A wheel module steers by walking this pinion round a fixed ring gear of module 4 with 94 teeth and no profile shift, whose axis is 227 mm away; the needed ratio is about 5:1, and peak torque on the steering axis is 1,500 N m. Heights count from the deck's underside: the ring's teeth reach from 25 to 65 mm and the vehicle's underside is at 75 mm; a housing ends at 35.5 mm with a 35 mm seal, and holds two needle bearings HK3520 without inner rings, centred at −3 and 21 mm. From below comes a gearbox shaft with spline DIN 5480 W25 x 1.25, ending at 11 mm with an M8 thread in its end, and it may carry torque only. The pinion goes in from above, works in dust and damp, and is needed 200 times a year.

Since the gearbox shaft may not take side load, pinion and journal are one piece, running in the housing's own needles. Nineteen teeth give 94:19, and a +0.25 profile shift fills the 227 mm centre distance and thickens the tooth roots.

The tooth force is 1,500/0.188/cos 20° = 8.5 kN. It acts about 29.5 mm above the upper bearing, which carries 19 kN. There the hollow journal, 35 mm outside and 20 inside, bends at 251 N m/3,760 mm³ = 67 N/mm².

Teeth and journal must both be hard over a tough core, so I use 16MnCr5, hobbed and case hardened, with the journal ground for needles and seal. The teeth run from 36 to 69 mm: just above the housing, 6 mm below the vehicle.

The spline is cut from below on a gear shaper, into a 26 mm run-out 4 mm long, since the web leaves a broach no way through. Above it, an 8 mm web rests on the shaft's end, and an M8 screw down the 20 mm bore holds the pinion on. A shallow taper at the foot eases the journal through the seal.

The model, in build123d:

```python
"""Steering pinion."""

import math
from build123d import *

EDGE = 0.5
RELIEF = (0.2, 2, 0.6, 15)  # DIN 509 E, beside a ground shoulder: depth, width, corner radius, ramp angle
PRESSURE_ANGLE, HOB_NOSE = 20, 0.2
CLEARANCE = {3: 3.4, 5: 5.5, 6: 6.6, 8: 9, 10: 11, 12: 13.5}
STEER_GEAR = (4, 19, 0.25, 0.15)
GEARBOX_SHAFT_L = 28
SHAFT_SPLINE = (1.25, 18, 0.45, 0.03)
SPLINE_ANGLE = 30
PINION_SPLINE, PINION_SPAN = (*SHAFT_SPLINE[:3], -0.03), (22.5, 25)  # DIN 5480 N25 x 1.25 x 18
PINION_NEEDLE = (35, 42, 20)
PINION_FLANGE = 17
PINION_Z, PINION_FACE, PINION_HOLE = 36, 33, 20
PINION_FOOT = -13
PINION_RAMP = (1.5, 2)
PINION_WEB_T = 8
PINION_CHIP_ROOM = (26, 4)
PINION_WEB = GEARBOX_SHAFT_L - PINION_FLANGE
PINION_TOP = PINION_Z + PINION_FACE
SPLINE_END = PINION_WEB - PINION_CHIP_ROOM[1]


def polar(r, angle, centre=(0, 0)):
    return (centre[0] + r * math.cos(math.radians(angle)), centre[1] + r * math.sin(math.radians(angle)))


def spaced(count, start=0):
    return [start + 360 * k / count for k in range(count)]


def tip_d(gear):
    module, teeth, shift, _ = gear
    return module * (teeth + 2 + 2 * shift)


def root_d(gear):
    module, teeth, shift, _ = gear
    return module * (teeth - 2.5 + 2 * shift)


def stepped(start, *steps, lead=EDGE, bore=False):
    """A turned contour as (diameter, z) from start upward; each step is (diameter, z of its end). Outer corners are chamfered by lead."""
    way, points = -1 if bore else 1, []
    for k, (d, end) in enumerate(steps):
        first = k == 0 or way * (d - steps[k - 1][0]) > 2 * lead
        last = k == len(steps) - 1 or way * (d - steps[k + 1][0]) > 2 * lead
        points += [(d - 2 * way * lead, start), (d, start + lead)] if first else [(d, start)]
        points += [(d, end - lead), (d - 2 * way * lead, end)] if last else [(d, end)]
        start = end
    return points


def ramped(contour, ramp, end):
    """That contour with a shallow lead-in in place of the chamfer at its start (end is 0) or at its end (-1)."""
    (d, _), (_, z), (off, length) = contour[-2 if end else 1], contour[end], ramp
    return [*contour[:-2], (d, z - length), (d - off, z)] if end else [(d - off, z), (d, z + length), *contour[2:]]


def half_section(outside, bore=None):
    bore = bore or [(0, outside[0][1]), (0, outside[-1][1])]
    return Face(Wire.make_polygon([(d / 2, 0, z) for d, z in outside + bore[::-1]]))


def tube(bore, d, start, end):
    return half_section([(d, start), (d, end)], [(bore, start), (bore, end)])


def flank(gear, inner, outer, pressure):
    """Radius and half tooth angle along an involute flank; a hobbed one starts with the fillet that the hob's corner leaves."""
    module, teeth, shift, backlash = gear
    alpha, pitch = math.radians(pressure), module * teeth / 2
    half = (module * (math.pi / 2 + 2 * shift * math.tan(alpha)) - backlash) / (2 * pitch) + math.tan(alpha) - alpha
    foot, root = inner / 2, []
    if inner == root_d(gear):
        nose = HOB_NOSE * module
        depth, corner = pitch - foot - nose, module * (math.pi / 4 - 1.25 * math.tan(alpha)) + backlash / 2 - nose * math.tan(math.pi / 4 - alpha / 2)
        for rolled in (share * depth / math.tan(alpha) for share in (0, 0.15, 0.35, 0.65, 1)):
            reach = 1 + nose / math.hypot(rolled, depth)
            along, out = reach * rolled, pitch - reach * depth
            root.append((math.hypot(along, out), math.pi / teeth - math.atan2(along, out) + (rolled - corner) / pitch))
        foot = root.pop()[0]
    radii = [foot + (outer / 2 - foot) * (k / 4) ** 1.4 for k in range(5)]
    rolls = [math.acos(min(1, pitch * math.cos(alpha) / r)) for r in radii]
    return [(r, math.degrees(angle)) for r, angle in root + [(r, half - math.tan(a) + a) for r, a in zip(radii, rolls)]]


def teeth_face(gear, inner=None, outer=None, turn=0, pressure=PRESSURE_ANGLE):
    """The face of a spur gear, or of the opening in a ring gear, with a tooth at turn."""
    side, step, edges = flank(gear, inner or root_d(gear), outer or tip_d(gear), pressure)[:: 2 if gear[1] > 60 else 1], 360 / gear[1], []
    (foot, wide), (tip, narrow) = side[0], side[-1]
    for angle in spaced(gear[1], turn):
        for way in (-1, 1):
            points = [polar(r, angle + way * half) for r, half in side]
            edges += [Edge.make_three_point_arc(*points[k : k + 3]) for k in range(0, len(points) - 1, 2)]
        edges.append(Edge.make_three_point_arc(*(polar(tip, angle + a) for a in (-narrow, 0, narrow))))
        edges.append(Edge.make_three_point_arc(*(polar(foot, angle + a) for a in (wide, step / 2, step - wide))))
    return Face(Wire(edges))


def undercut(d, shoulder, way, sizes=RELIEF):
    """Takes a neck out of a seat of diameter d that runs from its shoulder along way: round corner, floor and ramp."""
    depth, width, corner, ramp = sizes
    floor, rise = d / 2 - depth, corner + 1
    outline = [(floor, 0), (floor, width - depth / math.tan(math.radians(ramp))), (floor + rise, width + (rise - depth) / math.tan(math.radians(ramp))), (floor + rise, 0)]
    section = Face(Wire.make_polygon([(r, 0, shoulder + way * z) for r, z in outline]))
    revolve(section.fillet_2d(corner, section.vertices().sort_by_distance((floor, 0, shoulder))[:1]), Axis.Z, mode=Mode.SUBTRACT)


PINION_OUTSIDE = ramped(stepped(PINION_FOOT, (PINION_NEEDLE[0], PINION_Z), (tip_d(STEER_GEAR), PINION_TOP)), PINION_RAMP, 0)
PINION_BORE = stepped(PINION_FOOT, (PINION_SPAN[0], PINION_WEB), (CLEARANCE[8], PINION_WEB + PINION_WEB_T), (PINION_HOLE, PINION_TOP), bore=True)


def cut_teeth(gear, start, end):
    """The gaps of a spur gear, as the hob takes them out of its blank."""
    blank = Face(Wire.make_circle(tip_d(gear) / 2 + 2), [teeth_face(gear, outer=tip_d(gear) + 0.1).outer_wire()])
    extrude(Pos(0, 0, start) * blank, end - start, dir=(0, 0, 1), mode=Mode.SUBTRACT)


def pinion_spline():
    return teeth_face(PINION_SPLINE, PINION_SPAN[0] - 0.1, PINION_SPAN[1], pressure=SPLINE_ANGLE)


with BuildPart() as pinion:
    revolve(half_section(PINION_OUTSIDE, PINION_BORE), Axis.Z)
    undercut(PINION_NEEDLE[0], PINION_Z, -1)
    cut_teeth(STEER_GEAR, PINION_Z, PINION_TOP)
    revolve(tube(0, PINION_CHIP_ROOM[0], SPLINE_END, PINION_WEB), Axis.Z, mode=Mode.SUBTRACT)  # run-out for the shaper's cutter
    extrude(Pos(0, 0, PINION_FOOT) * pinion_spline(), SPLINE_END - PINION_FOOT, dir=(0, 0, 1), mode=Mode.SUBTRACT)

result = pinion.part
```
